The front of a scanner's head has a window, behind which two cameras and a projector look out. This part fills the window round their lenses and hides what lies behind.

Datum: middle of the window's sill, in the head's front plane; x right, z up, depth to the rear, mm.

- Window: 128 wide at the top and 126.6 at the sill, 40.5 high, open at the top until the head's lid goes on. The wall's rear face is up to 3.3 deep.
- Ribs in the head stand near x = ±66, from below the sill to 18.5 above it. Their front edges are 5.6 deep at the sill and 5.8 at the top.
- Camera lenses: 14 across, x = ±40, z = 23.5, fronts 10.4 deep, each turned 9 degrees inward and 3 degrees down.
- Projector lens: 18 across, x = 0, z = 24.3, front 27 deep, turned 3 degrees down. Its light must get out unclipped.
- It may touch no lens, and should come out without tools once the lid is off.
- Inside air reaches 40 °C. 1,500 a year; tools without side cores.

The lenses lie at two depths and two angles, so a flat plate would leave deep gaps. I mould a shaped recess in ABS with 2 mm walls. Two facets, each turned inward like its camera, end 1 mm in front of the lenses. Between them a pocket 44 mm wide at its mouth runs back to within 2 mm of the projector. Its walls flare toward the front, which gives the light room and lets the tool open straight.

The lens holes are 16 and 19 mm, a little larger than the lenses, so that the bezel in its proper place touches none of them.

There are no screws. A flange, 136 mm wide and 2 thick, lies behind the window's wall, and the ribs hold it from the rear with 0.3 mm of play at the sill and 0.5 mm at their tops. The bezel slides down from above, and the lid then keeps it in. The part that shows fits the window with a gap of 0.25 mm, which widens to 0.35 mm at the front.

Nothing holds the bezel from the rear above the ribs, so it can drop 0.25 mm and tip back by 1.5 degrees. If the pocket ran back to within 1 mm of the projector, its rear wall would then move 0.9 mm back and 0.9 mm down at the lens's top edge, where it would have only 0.4 and 0.5 mm of room, and it would touch the lens. So the pocket ends 1 mm further forward. That gives it 1.4 mm of room to the rear, and keeps them 0.5 mm apart when the bezel tips.

CAD program (CadQuery, mm):

```python
"""Bezel. The origin lies 49 behind the head's front plane and 22.5 above the window's sill; x right, y to the rear, z up."""

import math
import cadquery as cq

WALL = 2.5
COVER_GAP = 0.25

OPTICS_DIP = 3  # degrees by which cameras and projector look down within the head
HEAD_HALF = 49
HEAD_RIM = 18
CHINE_INSET = 0.8
WINDOW_HALF, WINDOW_SILL, BEZEL_WALL = 64, -22.5, 2
LENS_X, LENS_Y, LENS_Z, TOE_IN = 40, -38.5, 3, 9
LENS_D = 14
POCKET_HALF, POCKET_Y, PROJECTOR_LENS_D = 22, -26, 18
PROJECTOR_NOSE = POCKET_Y + BEZEL_WALL + 2  # clear of the pocket even when the bezel tips back


def window(gap=0):
    """The window in the head's face, seen from the front."""
    slope = 0.7 / (HEAD_RIM - WINDOW_SILL)
    low, high = WINDOW_SILL + gap, HEAD_RIM - gap
    low_half, high_half = (WINDOW_HALF - (HEAD_RIM - z) * slope - gap * math.hypot(1, slope) for z in (low, high))
    corners = [(-low_half, low), (low_half, low), (high_half, high), (-high_half, high)]
    return cq.Sketch().polygon(corners + corners[:1]).vertices("<Y").fillet(2.5 - gap)


FLANGE_Y, FLANGE_HALF = -HEAD_HALF + WALL + CHINE_INSET, WINDOW_HALF + 4  # the bezel's flange, behind the window


def mouth(inset):
    """The recess's rounded opening, drawn in by inset."""
    return (
        cq.Sketch()
        .rect(2 * (WINDOW_HALF - inset), HEAD_RIM - WINDOW_SILL - 2 * inset)
        .vertices()
        .fillet(max(4 - inset, 1))
    )


def bezel_recess(wall):
    """The recess before the lenses, grown by wall: two facets, square to the cameras in plan, and a deep pocket for the projector."""

    def facet(x):
        return LENS_Y - BEZEL_WALL - 1 + (LENS_X - x) * math.tan(math.radians(TOE_IN)) + wall

    half = [
        (WINDOW_HALF + 5, -HEAD_HALF - 5),
        (WINDOW_HALF + 5, facet(WINDOW_HALF + 5)),
        (POCKET_HALF + wall, facet(POCKET_HALF + wall)),
        (POCKET_HALF - 2 + wall, POCKET_Y + wall),
    ]
    plan = cq.Workplane("XY").polyline(half + [(-x, y) for x, y in half[::-1]]).close().extrude(40, both=True)
    steps = ((-POCKET_Y - 5, 7.5 - wall), (HEAD_HALF - 3, 4.5 - wall), (HEAD_HALF + 1, 1.5 - wall))
    funnel = (
        cq.Workplane("XZ", origin=(0, 0, (HEAD_RIM + WINDOW_SILL) / 2))
        .placeSketch(*[mouth(inset).moved(cq.Location((0, 0, depth))) for depth, inset in steps])
        .loft(ruled=True)
    )
    return plan.intersect(funnel)


shell = bezel_recess(BEZEL_WALL).intersect(
    cq.Workplane("XY", origin=(0, FLANGE_Y, 0)).box(198, -FLANGE_Y, 198, centered=(True, False, True))
)
lip = (
    cq.Workplane("XZ")
    .placeSketch(
        window(COVER_GAP + 0.1).moved(cq.Location((0, 0, HEAD_HALF - CHINE_INSET / 2))),
        window(COVER_GAP).moved(cq.Location((0, 0, -FLANGE_Y))),
    )
    .loft(ruled=True)
)
flange = cq.Workplane("XY", origin=(0, FLANGE_Y, WINDOW_SILL)).box(
    2 * FLANGE_HALF, BEZEL_WALL, HEAD_RIM - COVER_GAP - WINDOW_SILL, centered=(True, False, False)
)

dip = math.radians(OPTICS_DIP)
lens_z, projector_z = (y * math.sin(dip) + LENS_Z * math.cos(dip) for y in (LENS_Y, PROJECTOR_NOSE))
lens_holes = (
    cq.Workplane("XZ")
    .pushPoints([(-LENS_X, lens_z), (LENS_X, lens_z)])
    .circle(LENS_D / 2 + 1)
    .extrude(HEAD_HALF)
)
projector_hole = cq.Workplane("XZ").center(0, projector_z).circle(PROJECTOR_LENS_D / 2 + 0.5).extrude(HEAD_HALF)

result = shell.union(lip).union(flange).cut(bezel_recess(0)).cut(lens_holes).cut(projector_hole)
```
